A folding drone arm hinges on this root, which carries 77 N of rotor thrust acting 403 mm outboard of the joint plane, and a parachute sling looped round it near the frame. From the arm's axis at the joint plane, the frame's face lies 56 mm inboard, with holes for M4 bolts at ±8 mm across and ±16.5 mm along the hinge's direction and for a 3 mm dowel at 0 and 16.5 mm; the hinge axis lies 14 mm inboard and 10 mm toward the folding side, where two 6 mm pins carry two lugs, 6.5 to 12.5 mm each side of the middle, with 0.7 mm spring washers outside them. The arm swings 108°; when it is open a locking sleeve seats on a 5° cone, 34.5 mm across at the joint plane, and a cable bush 15 mm across runs along the axis. 8,000 a year serve both sides.

The root takes 77 N × 459 mm = 35 N m at its foot, and sling shocks besides. A forging in 6061-T6 is tough, and at 8,000 a year the dies are worthwhile. Only the working faces are machined.

The body is 39.5 mm square at the joint and widens by 1° a side toward the foot. A fork 26.4 mm wide takes lugs and washers, and opens toward the folding side. Behind the mouth its cheeks are at least 6.5 mm thick; at the pin holes bending gives only about 5 MPa, so the joint's room sets the size. Chamfers at the mouth squeeze the washers as the arm goes in.

The coned nose is 10 mm long and reaches round three sides, leaving the fourth open for the swing.

The foot is cored out 22 mm deep to save mass, which leaves thick walls for the four M4 threads. Both pin holes are reamed in one pass. A 7 mm hole leads into this hollow from one side. The opening shock is still to be tested.

CAD program (CadQuery, mm):

```python
"""Front arm root."""

import math
import cadquery as cq

DRAFT = 1
PITCHES = {2: 0.4, 2.5: 0.45, 3: 0.5, 4: 0.7, 5: 0.8, 6: 1}  # ISO 261 coarse
FRONT = dict(root=56)
REAR = dict(root=34)
X, Y, Z = cq.Vector(1, 0, 0), cq.Vector(0, 1, 0), cq.Vector(0, 0, 1)


def tan(degrees):
    return math.tan(math.radians(degrees))


def bore(at, along, d, depth, tap=None, tap_depth=0):
    """A hole that is drilled after forging, with its drill's point; a thread stands at its major diameter."""
    r = d / 2
    wide = [(tap / 2, -0.5), (tap / 2, tap_depth), (r, tap_depth)] if tap else [(r, -0.5)]
    tip = r / tan(118 / 2)
    hole = (
        cq.Workplane("XZ")
        .polyline([(0, -0.5), *wide, (r, depth), (0, depth + tip)])
        .close()
        .revolve(360, (0, 0, 0), (0, 1, 0))
    )
    return cq.Workplane(obj=hole.val().moved(cq.Plane(at, normal=along).location))


def tapped(at, along, m, depth):
    return bore(at, along, round(m - PITCHES[m], 2), depth + 3 * PITCHES[m], tap=m, tap_depth=depth)


ROOT_SIZE, ROOT_RADIUS = 39.5, 8
FORK_HALF, FORK_BACK, FORK_FLOOR, FORK_RADIUS = 13.2, -13, -29, 8
NOSE_LENGTH, NOSE_END = 10, 7  # the root's lip under the sleeve reaches round three sides
NOSE_D = 34.5
NOSE_CONE = 5
FORK_LEAD = (0.5, 1.2)  # across and deep: leads the wave washers in between the cheeks
PIN_AT = (-14, 10)
PIN_D = 6
ROOT_EYE = (-43, 7)  # place and size of the hole in the long root's side
ROOT_BOLTS = [(y, z) for y in (-8, 8) for z in (-16.5, 16.5)]
ROOT_DOWEL = (0, 16.5)  # ISO 2338 3 x 8
ROOT_WAY = 15
LOCK_D = 33
LUG_BACK = -4
STOCK, DIE_DRAFT = 1, 5  # on forged faces that are machined, and of forged pockets


def tapered_block(wide, long, radius, start, end, draft):
    """A rounded rectangle in (y, z), extruded along x from start to end, narrowing by its draft."""
    profile = cq.Sketch().rect(wide, long).vertices().fillet(radius)
    return cq.Workplane("YZ", origin=(start, 0, 0)).placeSketch(profile).extrude(end - start, taper=draft)


def fork_pocket():
    return (
        cq.Workplane("YZ", origin=(FORK_FLOOR, 0, 0))
        .center((FORK_BACK + ROOT_SIZE) / 2, 0)
        .rect(ROOT_SIZE - FORK_BACK, 2 * FORK_HALF)
        .extrude(NOSE_LENGTH - FORK_FLOOR)
        .edges("|X")
        .fillet(FORK_RADIUS)
    )


def fork_lead_in(x, y0, y1):
    """Forged deep enough that the milled cheeks keep a chamfer at x."""
    (wide, deep), half = FORK_LEAD, FORK_HALF - STOCK - 1
    floor = x - deep * (FORK_HALF + wide - half) / wide
    wedge = (
        cq.Workplane(cq.Plane((0, y0, 0), (0, 0, 1), (0, 1, 0)))
        .polyline([(FORK_HALF + wide, x), (-FORK_HALF - wide, x), (-half, floor), (half, floor)])
        .close()
        .extrude(y1 - y0)
    )
    drafted = (
        cq.Workplane("XY")
        .polyline([(x, y0), (x, 2 * ROOT_SIZE), (floor, 2 * ROOT_SIZE), (floor, y0 + (x - floor) * tan(DIE_DRAFT))])
        .close()
        .extrude(ROOT_SIZE, both=True)
    )
    return wedge.intersect(drafted)


length = FRONT["root"]
size = ROOT_SIZE + 2 * length * tan(DRAFT)

nose_side = (
    cq.Workplane("XY")
    .polyline([(0, -LOCK_D), (0, NOSE_END), (NOSE_LENGTH, NOSE_END - NOSE_LENGTH * tan(2)), (NOSE_LENGTH, -LOCK_D)])
    .close()
    .extrude(LOCK_D, both=True)
)
nose = cq.Workplane("YZ").circle(NOSE_D / 2).extrude(NOSE_LENGTH, taper=NOSE_CONE).intersect(nose_side)

root = (
    tapered_block(size, size, ROOT_RADIUS, -length, 0, DRAFT)
    .union(nose)
    # The long root is cored out from its foot.
    .cut(tapered_block(35, 26, 5, -length, -REAR["root"], DIE_DRAFT))
    .cut(fork_lead_in(0, NOSE_END, ROOT_SIZE))
    .cut(fork_lead_in(NOSE_LENGTH, LUG_BACK, NOSE_END + 1))
    .cut(fork_pocket())
)

root_holes = [
    bore((*PIN_AT, ROOT_SIZE / 2 + 0.3), -Z, PIN_D - 0.02, ROOT_SIZE + 3),
    bore((-REAR["root"], 0, 0), X, ROOT_WAY, REAR["root"] + FORK_FLOOR + 0.5),
    bore((-length, *ROOT_DOWEL), X, 2.98, 6),
    *(tapped((-length, y, z), X, 4, 9) for y, z in ROOT_BOLTS),
    bore((ROOT_EYE[0], ROOT_SIZE / 2 + 0.8, 0), -Y, ROOT_EYE[1], 5),
]
for hole in root_holes:
    root = root.cut(hole)

result = root
```
